Design the tail of a wooden toy donkey, which children will use as a handle: the whole toy, 1.1 N, may hang from its end. It stands upright on the centre line and is held by a plate 2.5 mm thick that slopes up toward the head at 45°. The plate has a slot for it, 8.2 mm along the slope and 2.7 mm wide, and there is at least 10 mm of free room under the plate. Measured from the slot, the tail may reach 115 mm back. It must clear the rear wheels, 36 mm across, whose axle comes as near as 59 mm behind and 92 mm below. No glue, and it mustn't rattle. 20,000 a year.

A flat tail suits the slot, so it is cut by laser from 2.5 mm plywood. An 8 mm tab goes through the plate and runs on for 8 mm inside. A shoulder 11 mm long rests on the outside.

To hold it without glue or rattle, a loose wedge goes through a slot in the tab. This slot is 2.7 mm wide and starts 0.5 mm within the plate's thickness, so the wedge bears on the plate and not on the slot's own end, and draws the shoulder tight. Beyond the wedge 4.2 mm of wood remains.

The tail curves back about 83 mm and then down, well clear of the wheels. The end lies 106 mm from the root in a straight line, so the hanging toy bends the root with at most 1.1 × 106 = 117 N mm. The slotted tab has a section modulus of about 26 mm³, so the stress there is under 5 N/mm². The tail is most strained at its waist, 4.7 mm wide and 68 mm from the end: 1.1 × 68 = 75 N mm on a section modulus of 2.5 × 4.7² / 6 = 9.2 mm³ gives about 8 N/mm², still well within what plywood bears. The tip is rounded to 1 mm, since children will grip it.

CAD program (FreeCAD, mm):

```python
"""Tail. Its tab passes through the rump plate, and a wedge inside draws its shoulder tight.

The origin is the middle of the rump plate, 1 mm down the slope from the middle of its slot; x points toward the head and y up.
"""

import FreeCAD as App
import Part
from FreeCAD import Vector

PLY = 2.5
SLOT_PLAY = 0.2
LEAD_IN = 0.3
RUMP_SLOPE = 45
TAIL_TOP = [(-6.5, 7), (-16.5, 7), (-27.5, 4.5), (-39.5, -2), (-50.5, -12), (-60, -24.5), (-68.5, -34), (-76.5, -43.5),
            (-81, -52), (-82.5, -60), (-82, -67)]
TAIL_UNDER = [(-76.5, -65), (-68.5, -58.5), (-60.5, -47), (-56, -37), (-53.5, -29), (-50.5, -20.5), (-43.5, -11.5),
              (-34.5, -5.5), (-24.5, -2.5), (-14.5, -1.5)]
TAIL_ROOT, TAIL_TAB_AT = 11, 1  # its shoulder on the rump plate, and the middle of that up the slope
TAIL_TIP_R = 1
TAIL_TAB, TUSK = 8, 8  # the tab's width, and how far it runs on inside the plate
WEDGE_DRAW = 0.5  # the wedge's slot starts so far within the plate
WEDGE_WIDTH = 3.8


def turned(point, angle):
    return App.Rotation(Vector(0, 0, 1), angle).multVec(Vector(point[0], point[1], 0))


def polyline(points):
    """A wire through points given along and square to the rump plate, from the middle of the tab."""
    return Part.makePolygon([turned((TAIL_TAB_AT + x, y), RUMP_SLOPE) for x, y in points])


upper, lower = (turned((TAIL_TAB_AT + way * TAIL_ROOT / 2, PLY / 2), RUMP_SLOPE) for way in (1, -1))
top_points = [Vector(x, y, 0) for x, y in TAIL_TOP]
under_points = [Vector(x, y, 0) for x, y in TAIL_UNDER]
top = Part.BSplineCurve()
top.interpolate([upper] + top_points)
under = Part.BSplineCurve()
under.interpolate([top_points[-1]] + under_points + [lower])

# the tip's rounding touches both curves: halve the range along the top until its centre is as far from the underside
start, end = top.parameter(top_points[-2]), top.LastParameter
for _ in range(60):
    top_end = (start + end) / 2
    top_touch, along = top.getD1(top_end)
    centre = top_touch + Vector(0, 0, 1).cross(along).normalize() * TAIL_TIP_R
    under_start = under.parameter(centre)
    under_touch = under.value(under_start)
    if centre.distanceToPoint(under_touch) > TAIL_TIP_R:
        start = top_end
    else:
        end = top_end
tip = centre + ((top_touch + under_touch) * 0.5 - centre).normalize() * TAIL_TIP_R

shoulder, side = TAIL_ROOT / 2, TAIL_TAB / 2
face, tab_end = PLY / 2, -PLY / 2 - TUSK
root = polyline([
    (-shoulder, face),
    (-side, face),  # its tab
    (-side, tab_end + LEAD_IN),
    (-side + LEAD_IN, tab_end),
    (side - LEAD_IN, tab_end),
    (side, tab_end + LEAD_IN),
    (side, face),
    (shoulder, face),
])
outline = Part.Wire([
    top.toShape(top.FirstParameter, top_end),
    Part.Arc(top_touch, tip, under_touch).toShape(),
    under.toShape(under_start, under.LastParameter),
] + root.Edges)

slot_side = (PLY + SLOT_PLAY) / 2
slot_start, slot_end = -PLY / 2 + WEDGE_DRAW, -PLY / 2 - WEDGE_WIDTH
slot = polyline([
    (-slot_side, slot_start),
    (-slot_side, slot_end),
    (slot_side, slot_end),
    (slot_side, slot_start),
    (-slot_side, slot_start),
])

profile = Part.Face(outline).cut(Part.Face(slot)).Faces[0]
half = Vector(0, 0, PLY / 2)
tail = profile.extrude(half).fuse(profile.extrude(-half)).removeSplitter()

result = tail
Part.show(result)
```
